Between the top bearings of an upright ball screw and its motor, this part holds the motor in line, leaves the shaft coupling within reach, and hangs the whole moving head on the bearings. Zero is the screw's axis and the top of the bearing block, 42 × 60 mm, where a 19 mm bearing outer ring lies flush under a lock nut 11.5 mm across and 3 high; M4 threads in the slide's rail start 20 mm further down, at −10 and +7 by ±24.5 mm. The coupling, 16 mm across, stands from 17 to 43 mm with set screws at 22 and 38, and a motor flange with a 22 mm spigot, 2 mm long, and M3 screws on 35 × 52 mm must sit at 48 mm; the thrust reaches 235 N, it works outdoors, and two are made a year.

Alignment and access pull against each other: a closed block is stiff, but the coupling's screws must be reached.

- **Block:** 6061, 42 × 60 × 48 mm, in line with the block below. The bearing lies flush, so no spigot on the foot can centre it, and the M4 holes are 4.5 mm in both blocks: placed by its screws alone, the motor could sit up to 0.5 mm off the screw's axis, where a flexible coupling of this size commonly takes 0.1 to 0.2 mm. So the block is centred on the screw itself. Before the coupling goes in, a turned plug, 50 mm long, which slides without shake in the top bore and over the screw's 5 mm end, 29 mm up, holds the block; its lower 30 mm are thinned to 14 mm, to pass the window's rounded corners. It stays in while the long screws are tightened crosswise; it must still lift out freely afterwards. The plug's fit leaves about 0.02 mm, and the spigots of flange and motor 0.05 mm each: 0.12 mm at worst, so the coupling must be one that takes 0.2 mm.
- **Window:** 24 wide and 36 high, right through, from 6 to 42 mm up. Both set screws lie inside it, and solid columns stay on either side.
- **Foot:** a 15 mm hole clears the lock nut and leaves a rim that presses on the bearing's outer ring. The head hangs from this rim: 235 N over 107 mm² is 2.2 MPa.
- **Top:** a 22.1 mm bore, 8 deep, centres the motor flange and lets the coupling in from above. Four M3 threads hold the flange.
- **Long screws:** sunk to 28 mm, so that M4 × 55 reach 7 mm into the rail and clamp both blocks at once.

It is milled from the motor face, then the foot, then the window from both sides, and left bare.

The model, in FreeCAD:

```python
"""Coupling housing."""

import FreeCAD as App
import Part
from FreeCAD import Vector

PITCH = {3: 0.5, 4: 0.7, 5: 0.8, 6: 1.0}
CLEAR = {3: 3.4, 4: 4.5, 5: 5.5, 6: 6.6, 20: 21}
M3_DEPTH = 7.5
COUNTERBORE_M4 = 8
STEPPER = 42
STEPPER_PILOT = 22
PILOT_BORE_DEPTH = 8
WINDOW_R = 5.5
COLUMN_W = 60
COLUMN_END_HOLES = [(x, y) for x in (-10, 7) for y in (-24.5, 24.5)]
TOP_PASSAGE_D = 15
COUPLING_HOUSING_H, COUPLING_WINDOW, COUPLING_SEAT, HOUSING_CORNER = 48, (24, 36), 28, 2
FLANGE_SCREWS = (35, 52)


def corners(w, h):
    return [(i * w / 2, j * h / 2) for i in (-1, 1) for j in (-1, 1)]


def rounded(box, length, r):
    """A box with its four edges of that length rounded."""
    return box.makeFillet(r, [e for e in box.Edges if abs(e.Length - length) < 1e-6])


def holes(d, points, a, b):
    return [Part.makeCylinder(d / 2, b - a, Vector(x, y, a)) for x, y in points]


def tapped(d, points, top, depth):
    """Blind threads down from the top face, drilled two pitches deeper."""
    core = d - PITCH[d]
    drilled = depth + 2 * PITCH[d]
    down = Vector(0, 0, -1)
    thread = Part.makeCylinder(d / 2, depth, Vector(0, 0, 0), down)
    drill = Part.makeCylinder(core / 2, drilled - depth, Vector(0, 0, -depth), down)
    tip = Part.makeCone(core / 2, 0, 0.3 * core, Vector(0, 0, -drilled), down)
    tool = thread.fuse(drill).fuse(tip)
    return [tool.translated(Vector(x, y, top)) for x, y in points]


h = COUPLING_HOUSING_H
p = rounded(Part.makeBox(STEPPER, COLUMN_W, h, Vector(-STEPPER / 2, -COLUMN_W / 2, 0)), h, HOUSING_CORNER)

window_w, window_h = COUPLING_WINDOW
window = Part.makeBox(STEPPER, window_w, window_h, Vector(-STEPPER / 2, -window_w / 2, (h - window_h) / 2))
p = p.cut(rounded(window, STEPPER, WINDOW_R))

p = p.cut(holes(STEPPER_PILOT + 0.1, [(0, 0)], h - PILOT_BORE_DEPTH, h))  # a plug in here, over the screw's end, centres the block at assembly
p = p.cut(holes(TOP_PASSAGE_D, [(0, 0)], 0, h / 2))  # its rim rests on the bearings' outer rings, and carries the head
p = p.cut(holes(CLEAR[4], COLUMN_END_HOLES, 0, h))
p = p.cut(holes(COUNTERBORE_M4, COLUMN_END_HOLES, COUPLING_SEAT, h))
p = p.cut(tapped(3, corners(*FLANGE_SCREWS), h, M3_DEPTH))

result = p
Part.show(result)
```
